Two supports are needed under the slotted floor of a drying oven, and one design should do both jobs. Lengths are measured front to back from the heater's middle.

**Job 1, on the right wall**
- It carries the edge of the removable floor, whose underside is 28.2 mm above the chamber's bottom.
- M4 screws come down through the floor 18 mm from the wall, at ±129 mm. There is no access from below.
- If a loaded tray is set on the floor, 75 N reaches this edge.

**Job 2, on the chamber's bottom**
- It holds four runs of an 8 mm heater, 0.45 kg, at ±35 and ±105 mm. Their undersides must be 10 mm up, with little contact.

**Both**
- Chamber space reaches 197 mm forward and 189 mm back, but the floor's front and back edges turn down to the chamber's bottom and leave 165 mm and 187 mm.
- Air at 250 °C, water vapour; the heater's sheath reaches about 560 °C.
- 2,000 a year.

An angle with unequal legs does both jobs. On the wall, the 10 mm leg lies against the sheet and the 26 mm leg forms the shelf. On the chamber's bottom the wide leg lies flat, and the heater rests across the upturned edge, 10 mm up. That edge is only 0.8 mm thick, so it touches each run at little more than a point.

I use 0.8 mm stainless steel 304, laser-cut, folded once and passivated after welding, as the part sits in hot, damp air.

The wide leg puts 8 mm of metal beyond the screw line, enough for a clinch nut of 7.9 mm diameter. Its two 5.4 mm holes take such nuts, as nobody can hold a loose one below. With 75 N at the tip, the bend sees 75 × 26 / (290 × 0.8² / 6) = 63 MPa.

At 290 mm long, it runs 16 mm past the screws and 40 mm past the outer heater runs. In the heater's support the holes stay empty.

The part in build123d (millimetres):

```python
"""Ledge. One carries the floor plate, one the heater.

Drawn as it lies under the heater, with y = 0 at the heater's middle; on the wall it is turned over, short leg down.
LINER_R, AIR_Y and FLOOR_Z are places in the oven, measured from the bench under the cabinet's front left corner.
"""

from itertools import pairwise
from build123d import *

UP = Rot(0, 0, 0)
S = 0.8
M4_CLINCH = 5.4
LINER_R = 630
FLOOR_Z = 137
LEDGE_W = 26
LEDGE_H = 10
LEDGE_L = 290
AIR_Y = 211


def grid(xs, ys, zs, way):
    return [Pos(x, y, z) * way for x in xs for y in ys for z in zs]


def about(middle, pitch, count=2):
    return [middle + pitch * (k - (count - 1) / 2) for k in range(count)]


FLOOR_SCREWS = grid([LINER_R - 18], about(AIR_Y, 258), [FLOOR_Z], UP)


def front(y):
    return Plane.XZ.offset(-y)


def holes(places, d, depth=8):
    with Locations(places):
        Hole(d / 2, depth)


def fold(plane, points, t, length, radius=None):
    """Sheet folded square along the points, its metal on their left; the inside radius is one thickness unless given."""
    radius, line = radius or t, [Vector(p) for p in points]
    normals = [Vector(), *((b - a).normalized().rotate(Axis.Z, 90) for a, b in pairwise(line)), Vector()]
    back = [p + (a + b) * t for p, (a, b) in zip(line, pairwise(normals))]
    with BuildSketch(plane) as section:
        Polygon(*line, *back[::-1], align=None)
        for k in range(1, len(line) - 1):
            outside, inside = (line[k], back[k]) if normals[k].cross(normals[k + 1]).Z > 0 else (back[k], line[k])
            fillet(section.vertices().sort_by_distance(inside)[0], radius)
            fillet(section.vertices().sort_by_distance(outside)[0], radius + t)
    extrude(section.sketch, amount=length, dir=plane.z_dir)


with BuildPart() as ledge:
    fold(front(LEDGE_L / 2), [(0, LEDGE_H), (0, 0), (LEDGE_W, 0)], S, LEDGE_L)
    holes([(LINER_R - p.position.X, p.position.Y - AIR_Y) for p in FLOOR_SCREWS], M4_CLINCH)

result = ledge.part
```
